Users fix their optics to this 60 × 60 mm platform on top of a positioning stage. From its centre, accessories need two crossed grooves for a 3 mm tongue, M3 threads at 15 mm pitch in rows of four 40 mm apart, both ways, M4 on a 34 mm square, with two more midway along opposite sides, and M2 on a 20 mm square. Its top must stand 4 mm above the steel pillar's head that carries it, which is about 18 × 20 mm and has four M3 threads on a 10.6 mm square and a keyway 4 × 17 mm, 2.3 deep. The grooves must follow the stage's travel. At the lower stop of the height travel, the platform's underside is only 0.3 mm above the stage's body. It carries 43 N, also at an edge, and has to be light; 300 are made a year.

The height fixes a 4 mm plate, and that is enough: 43 N at an edge, 22 mm beyond the pillar, gives about 950 N mm. Even if only the 20 mm over the pillar carried it, less groove, counterbores and screw holes, that is some 70 MPa, and 6061-T6 yields at 240 MPa or more. I mill it from 6061-T6 and anodise it black.

Top, grooves and threads are cut in one set-up, so the pattern is true to the grooves. These are 3 mm wide and 1.5 deep, in a relief 5.5 wide. The four fixing screws have button heads, 1.65 mm high, which sink into counterbores 2.2 mm deep and stay below the top. Ordinary cap heads, 3 mm high, would stand out.

A key underneath, 2 mm high, has 0.07 mm of play in the keyway. Held against one flank while the screws are tightened, it sets the grooves along the travel.

The thread pattern has a weak spot. Near each corner two M3 holes lie only 3.5 mm apart, with 0.5 mm of metal between them, so only one of each pair can be used.

All threads go right through, so users' screws must end within the plate, at most 4 mm below its top, and the instructions must say so. Longer ones strike the stage's body when the platform is low, and at two of the M2 holes they press on the pillar's head.

CAD program (CadQuery, mm):

```python
"""Deck."""

import cadquery as cq

SIDES = (-1, 1)
LEAD_IN = 0.3

WIDTH = 60
DECK_T = 4
DECK_SCREWS = [(i * 5.3, j * 5.3) for i in SIDES for j in SIDES]
DECK_KEY_W = 4
DECK_KEY_L = 17
DECK_KEY_H = 2
DECK_KEY_PLAY = 0.07  # off the key's width and length
GROOVE_W, GROOVE_DEPTH, RELIEF_W, RELIEF_DEPTH = 3, 1.5, 5.5, 0.5
CLEAT_ROW, CLEAT_PITCH, M4_SQUARE, M2_SQUARE = 20, 15, 17, 10
CLEAT_SPOTS = [((k - 1.5) * CLEAT_PITCH, s * CLEAT_ROW) for s in SIDES for k in range(4)]
DECK_M3_HOLES = CLEAT_SPOTS + [(y, x) for x, y in CLEAT_SPOTS]
DECK_M4_HOLES = [(i * M4_SQUARE, j * M4_SQUARE) for j in SIDES for i in (-1, 0, 1)]
DECK_M2_HOLES = [(i * M2_SQUARE, j * M2_SQUARE) for i in SIDES for j in SIDES]

key = (
    cq.Workplane("XY")
    .slot2D(DECK_KEY_L - DECK_KEY_PLAY, DECK_KEY_W - DECK_KEY_PLAY, 90)
    .extrude(-DECK_KEY_H)
    .faces("<Z")
    .edges()
    .chamfer(LEAD_IN)
)
deck = cq.Workplane("XY").box(WIDTH, WIDTH, DECK_T, centered=(True, True, False)).union(key)

top = cq.Workplane("XY", origin=(0, 0, DECK_T))
for width, depth in ((RELIEF_W, RELIEF_DEPTH), (GROOVE_W, GROOVE_DEPTH)):
    for size in ((WIDTH, width), (width, WIDTH)):
        deck = deck.copyWorkplane(top).rect(*size).cutBlind(-depth)

for spots, d in ((DECK_M3_HOLES, 3), (DECK_M4_HOLES, 4), (DECK_M2_HOLES, 2)):
    deck = deck.copyWorkplane(top).pushPoints(spots).hole(d)
deck = deck.copyWorkplane(top).pushPoints(DECK_SCREWS).cboreHole(3.4, 6.5, 2.2)

result = deck
```
